On the left flank of a tracked pool cleaner, the space inside the track loop needs closing. Hands and hair must stay out, and the upper runs must not sag inward. Measure w outward from the machine's middle, y rearward, z up from the floor.

The track lies between w = 161 and 185. Its inner line runs round wheels (radius 39.2) at y = ±146, z = 48, a crest idler (radius 20) at (47, 114) and two lower idlers (radius 20) at (-56, 23.8) and (0, 23.8). Cogs 3.5 mm high point inward, between w = 164 and 182.

The side plate's face is at w = 160. From it rise three hollow posts on the idler axes, with 7 mm bores ending at w = 182.2, and one boss for a 2.9 mm screw at (0, 68), ending at 179.6. Water enters low down, from y = 60 to 98, up to about z = 24. Don't stand proud of 185. It sees sun, chlorine and knocks, but no drive load. 20,000 a year.

One screw and three spigots hold this cover, because it carries no drive load. The spigots are 6.4 mm in 7 mm bores: they lie up to 137 mm apart, and the 0.6 mm of play lets them enter whatever the moulding's shrinkage.

ASA stands the sun. The face is 2.8 mm thick, flush at w = 185, and stays 0.8 mm inside the track's inner line. Round cut-outs of 80.4 mm clear the wheels.

The face runs on into all four wedges in which the track meets the wheels, until it is only about 2 mm wide: to y = 146 and -138 at the upper runs, and to 130 and -131 at the lower one. With 1.2 mm to the wheel and 0.8 mm to the track, that leaves about 4 mm. A face that stopped at y = ±126 would leave about 17 mm open at the rear upper run and 10 mm at the front one, where a finger fits in and can be drawn between track and wheel.

Hair still passes these gaps and can be drawn in, so that need is missed, and no cover beside a running track can meet it alone. The cleaner must carry a warning, repeated in its manual, that nobody may be in the water while it runs and that it is switched off before it is handled.

A wall 2.2 mm thick at its root runs inward from the face to the side plate, under both upper runs. It lies 4.3 mm inside the track's inner line, so the cogs pass about 1 mm above it and a sagging track slides on it. It is broken at the crest idler.

The intake is a row of seven upright slots that reach z = 24. A plain notch would be open about 17 mm above the track, so a finger would fit in here too and reach the lower wedge at the rear wheel. The bars between the slots lie in the plane of the face, 2 mm wide and 4 mm apart, and are joined at the foot by a strip 0.8 mm inside the track's inner line. More than half of the intake's area stays open to the water. Shallow rings mark the idlers on the outside.

The part in build123d (millimetres):

```python
"""Left cover, built on the right and then mirrored: x = -w, y and z as in the brief."""

import math
from build123d import *

DRAFT = 1.0
THIN = 2.8  # the face
CLEAR = {2.9: 3.3, 3.5: 3.9, 4.2: 4.6}
AXLE_Y, AXLE_Z = 146, 48
HALF_WIDTH = 185
BAND = 2.5
TREAD = 1.3
COG = 3.5
WHEEL_R = 39
BAND_R = WHEEL_R + 0.2  # the track's inner face on a wheel
IDLER_R = 16.5
POST_D = 12
IDLER_Z = IDLER_R + COG + BAND + TREAD
IDLERS = [(47, 114), (-56, IDLER_Z), (0, IDLER_Z)]
SUPPORT_X = 160
COVER_SCREW = (0, 68)
POST_BORE, SPIGOT_PLAY = POST_D - 5, 0.6  # the cover's three spigots lie up to 137 apart, and enter the posts at any shrinkage
PORT = (60, 98, 24)  # side suction port: from y, to y, up to z
PORT_SLOT, PORT_BAR, PORT_FOOT = 4, 2, 10.4  # its slots' width, the bars between them, z of the slots' foot
LOWER_ENDS, UPPER_ENDS = (-131, 130), (-138, 146)  # y where the face is only 2 wide between wheel and track
RIGHT = (1, 0, 0)
LEFT = (-1, 0, 0)
SIDES = (-1, 1)


def tan(degrees):
    return math.tan(math.radians(degrees))


def polar(r, degrees):
    return r * math.cos(math.radians(degrees)), r * math.sin(math.radians(degrees))


def outline(points, inset=0.0):
    """A closed wire through corners (u, v) or (u, v, radius), moved inward by inset."""
    at = [Vector(p[0], p[1]) for p in points]
    hand = math.copysign(1, sum(a.cross(b).Z for a, b in zip(at, at[1:] + at[:1])))
    corners = []
    for k, p in enumerate(points):
        a, b = (at[k] - at[k - 1]).normalized(), (at[(k + 1) % len(at)] - at[k]).normalized()
        turn = math.atan2(a.cross(b).Z, a.dot(b))
        left = Vector(-a.Y - b.Y, a.X + b.X).normalized()
        tip = at[k] + left * (hand * inset / math.cos(turn / 2))
        if len(p) < 3 or not p[2]:
            corners.append([tip])
            continue
        r = max(p[2] - inset * math.copysign(1, turn * hand), 0.2)
        leg = r * abs(math.tan(turn / 2))
        corners.append([tip - a * leg, tip + left * math.copysign(r / math.cos(turn / 2) - r, turn), tip + b * leg])
    edges = []
    for c, following in zip(corners, corners[1:] + corners[:1]):
        if len(c) == 3:
            edges.append(Edge.make_three_point_arc(*c))
        edges.append(Edge.make_line(c[-1], following[0]))
    return Wire(edges)


def prism(points, start, end, draft=DRAFT, inset=0.0, plane=Plane.XY):
    """The outline carried along the plane's normal from start to end; it narrows by draft on the way."""
    if not draft:
        return Solid.extrude(plane.offset(start) * Face(outline(points, inset)), plane.z_dir * (end - start))
    return Solid.make_loft([plane.offset(start) * outline(points, inset), plane.offset(end) * outline(points, inset + abs(end - start) * tan(draft))], ruled=True)


def box(u0, u1, v0, v1, r=0):
    return [(u0, v0, r), (u1, v0, r), (u1, v1, r), (u0, v1, r)]


def slab(x0, x1, y0, y1, z0, z1, draft=0.0, r=0):
    return prism(box(x0, x1, y0, y1, r), z0, z1, draft)


def peg(at, way, d, length, draft=DRAFT):
    """A boss or core pin, d across where it starts; a negative draft widens it."""
    plane = Plane(at, z_dir=way)
    return Solid.make_cone(d / 2, d / 2 - length * tan(draft), length, plane) if draft else Solid.make_cylinder(d / 2, length, plane)


def rod(at, way, d, length):
    return peg(at, way, d, length, 0)


def turned(points):
    """A solid of revolution about z from (r, z) or (r, z, radius) corners."""
    return Solid.revolve(Plane.XZ * Face(outline(points)), 360, Axis.Z)


def pulleys(grow=0.0):
    """The track's inner line runs round these circles (y, z, r), anticlockwise from the rear wheel."""
    idlers = [(y, z, IDLER_R + COG + grow) for y, z in IDLERS]
    return [(AXLE_Y, AXLE_Z, BAND_R + grow), idlers[0], (-AXLE_Y, AXLE_Z, BAND_R + grow), *idlers[1:]]


def wraps(circles):
    """Each circle with the angles at which a taut band meets and leaves it."""
    leave = [math.degrees(math.atan2(b[1] - a[1], b[0] - a[0]) - math.acos((a[2] - b[2]) / math.hypot(b[0] - a[0], b[1] - a[1]))) for a, b in zip(circles, circles[1:] + circles[:1])]
    return [(c, leave[k - 1], leave[k - 1] + (leave[k] - leave[k - 1]) % 360) for k, c in enumerate(circles)]


def band_edges(circles):
    on = lambda c, a: Vector(c[0], c[1]) + Vector(*polar(c[2], a))
    laps = wraps(circles)
    return [e for (c, a, b), (d, m, _) in zip(laps, laps[1:] + laps[:1]) for e in (Edge.make_three_point_arc(on(c, a), on(c, (a + b) / 2), on(c, b)), Edge.make_line(on(c, b), on(d, m)))]


def band_prism(grow, start, end, draft=DRAFT, circles=pulleys):
    """The track's outline, grown by grow, carried across from x = start to end."""
    return Solid.make_loft([Plane.YZ.offset(x) * Wire(band_edges(circles(grow - abs(x - start) * tan(draft)))) for x in (start, end)], ruled=True)


def port_slots():
    """Upright slots, too narrow for a finger; under them a strip is left beside the track."""
    middles = [(PORT[0] + PORT[1]) / 2 + k * (PORT_SLOT + PORT_BAR) for k in range(-3, 4)]
    return [box(y - PORT_SLOT / 2, y + PORT_SLOT / 2, PORT_FOOT, PORT[2], 1) for y in middles]


def make_right_cover():
    face, back = HALF_WIDTH, HALF_WIDTH - THIN
    with BuildPart() as cover:
        # the face runs on into the wedges between wheels and track, so that no finger fits in
        lower, upper = slab(0, 200, *LOWER_ENDS, 0, AXLE_Z), slab(0, 200, *UPPER_ENDS, AXLE_Z, 200)
        add(band_prism(-0.8, back, face, 8) & lower.fuse(upper))
        # the wall on which the track's upper runs slide
        rail = band_prism(-COG - 0.8, back + 1, SUPPORT_X) - band_prism(-COG - 3, back + 1, SUPPORT_X, -0.5)
        add([rail & prism(box(y0, y1, 70, 200), back + 1, SUPPORT_X, plane=Plane.YZ) for y0, y1 in ((-116, IDLERS[0][0] - 24), (IDLERS[0][0] + 22, 122))])
        add([peg((face + 1, s * AXLE_Y, AXLE_Z), LEFT, 2 * WHEEL_R + 2.4, 30, -DRAFT) for s in SIDES], mode=Mode.SUBTRACT)
        add([prism(slot, back - 1, face + 1, plane=Plane.YZ) for slot in port_slots()], mode=Mode.SUBTRACT)
        for y, z in IDLERS:
            add(Plane.YZ.offset(face) * Pos(y, z) * turned([(12.5, 0.1), (14.5, -0.8), (15.5, -0.8), (16.5, 0.1)]), mode=Mode.SUBTRACT)
            add(peg((back, y, z), LEFT, POST_BORE - SPIGOT_PLAY, 5, 2) - peg((back - 5, y, z), RIGHT, POST_BORE - SPIGOT_PLAY - 3.1, 5))
        add(peg((back + 1, *COVER_SCREW), LEFT, 10.4, 3.6))
        add([peg((face - 2.7, *COVER_SCREW), RIGHT, 6, 3, -DRAFT), rod((face, *COVER_SCREW), LEFT, CLEAR[2.9], 6)], mode=Mode.SUBTRACT)
    return cover.part


with BuildPart() as cover:
    add(make_right_cover().mirror(Plane.YZ))

result = cover.part
```
